Four supports carry each coil of a dry-type transformer 55 mm above an earthed steel clamp, and must let cooling air rise into the coil. Measured from the coil's centre plane, the inner winding lies at 59 to 83 mm and the outer one at 104 to 124 mm, with two air ducts and a thin barrier between them; the clamp's 5 mm flange has a 9 mm locating hole at 93.5 mm, and shims, nominally 1.5 mm thick, go on the flange to suit each coil's height. Springs above press each winding down with up to 7.0 kN and a fault can add 3.5 kN, both estimates, shared by the four supports; the windings may reach 190 °C, and 3,600 supports are needed a year.

Both windings need a firm seat, but the ducts between them must stay open. So the block is an arch, with one leg under each winding.

It is 60 mm wide across the windings, with an opening of 20 mm and legs of 20 mm. Centred on the clamp's hole, the legs stand at 63.5 to 83.5 and 103.5 to 123.5 mm, and the opening lies under the ducts. It is 30 mm high, so air enters from either side and turns upward.

Each leg takes (7.0 + 3.5) / 4 = 2.6 kN on about 28 x 19.5 mm, or 4.8 MPa. The load goes straight down to the flange.

The height is 53.5 mm, which leaves 1.5 mm for the shim. An 8 mm peg, 12 mm long, passes through shim and flange and keeps the block in place.

Pultruded glass insulates, and stands the heat if its resin is a polyester of thermal class 220; common polyester bar does not. Blocks are sawn from 60 x 28 mm bar with the fibres upright, along the load; then the peg is milled on one end and the arch in the other.

The part in OpenSCAD (millimetres):

```openscad
// Coil block. One leg bears on the end of each winding, at z = 0; y = 0 lies on the clamp's hole, 93.5 from the coil's centre plane. Air reaches the side ducts through the arch; the peg sits in the clamp.

$fn = 96;

block_t = 28;
block_w = 60;
block_room = 55;  // from coil to clamp
arch_w = 20;
arch_h = 30;
peg_d = 8;
peg_l = 12;
block_gap = 1.5;  // nominal shim under the block
block_h = block_room - block_gap;
eps = 0.01;

module block() {
    difference() {
        translate([-block_t / 2, -block_w / 2, -block_h])
            cube([block_t, block_w, block_h]);
        translate([-block_t / 2 - eps, -arch_w / 2, -arch_h])
            cube([block_t + 2 * eps, arch_w, arch_h + eps]);
    }
    translate([0, 0, -block_h - peg_l])
        cylinder(d = peg_d, h = peg_l + eps);
}

block();
```
